At each end of its travel, a sliding head must be caught before it reaches the machine's upright. Design the piece that holds the rubber buffer there. Take the upright's steel face as datum. The head's flat side must meet the buffer 150 mm from that face, before the rubber gives. The buffer is 40 mm in diameter and 30 mm thick, with an M8 stud 20 mm long on its back, and its axis is square to the upright. If the drive runs on by mistake, it pushes with up to 11 kN along that axis. The buffer must be replaceable. Indoor use, some rubber dust. We need 60 a year.

The distance at first touch less the free buffer leaves 150 − 30 = 120 mm to bridge. The load is pure compression, so a plain round bar does it. I make it 40 mm in diameter to back the whole buffer. At the threaded end 11 kN gives about 9 MPa, so mild steel is ample, and it welds straight to the upright.

The bar is sawn to 120 mm, then drilled and tapped M8 in one end. The thread is 23 mm deep for the 20 mm stud, so the buffer seats on the face before the stud bottoms. The drill runs on to 27 mm to give the tap room. The other end stays as sawn for the weld.

CAD program (build123d, mm):

```python
"""Buffer post."""

import math
from functools import cache
from build123d import *

BUFFER_POST_L = 120
UP = (0, 0, 1)
RIGHT = (1, 0, 0)
BACK = (0, 1, 0)


def facing(origin, z_dir, x_dir=None):
    """A place whose own z points along z_dir."""
    return Location(Plane(origin, x_dir=x_dir or (BACK if abs(z_dir[0]) > 0.9 else RIGHT), z_dir=z_dir))


CUT, BASE = Mode.SUBTRACT, (Align.CENTER, Align.CENTER, Align.MIN)


def rod(d, length, points=((0, 0, 0),), way=UP, mode=Mode.ADD):
    """Cylinders that start at the points and run along way."""
    with Locations(*[facing(p, way) for p in points]):
        Cylinder(d / 2, length, align=BASE, mode=mode)


def turned(*corners):
    """A section (diameter, z) for revolving about z; a third number chamfers that corner."""
    with BuildSketch() as sketch:
        Polygon(*[(c[0] / 2, c[1]) for c in corners], align=None)
        for size in {c[2] for c in corners if len(c) > 2}:
            chamfer([v for v in sketch.vertices() if any(c[2:] == (size,) and math.dist((c[0] / 2, c[1]), (v.X, v.Y)) < 1e-4 for c in corners)], size)
    return Plane.XZ * sketch.sketch


def spin(*corners, mode=Mode.ADD):
    revolve(turned(*corners), Axis.Z, mode=mode)


@cache
def drilled(*steps):
    """The room that a tap and drills leave along -z: (diameter, depth) for each; the drills have 118 degree points."""
    corners, point = [(0, 0.5), (steps[0][0], 0.5)], math.tan(math.radians(31)) / 2
    for k, ((d, to), (smaller, _)) in enumerate(zip(steps, (*steps[1:], (0, 0)))):
        corners += [(d, -to), (smaller, -to - (d - smaller) * point * (k > 0 or not smaller))]
    with BuildPart() as room:
        spin(*corners)
    return room.part


def port(at, out, *steps):
    add(facing(at, out) * drilled(*steps), mode=CUT)


BUFFER_THREAD = ((8, 23), (6.8, 27))

with BuildPart() as p:
    rod(40, BUFFER_POST_L)
    port((0, 0, BUFFER_POST_L), UP, *BUFFER_THREAD)

result = p.part
```
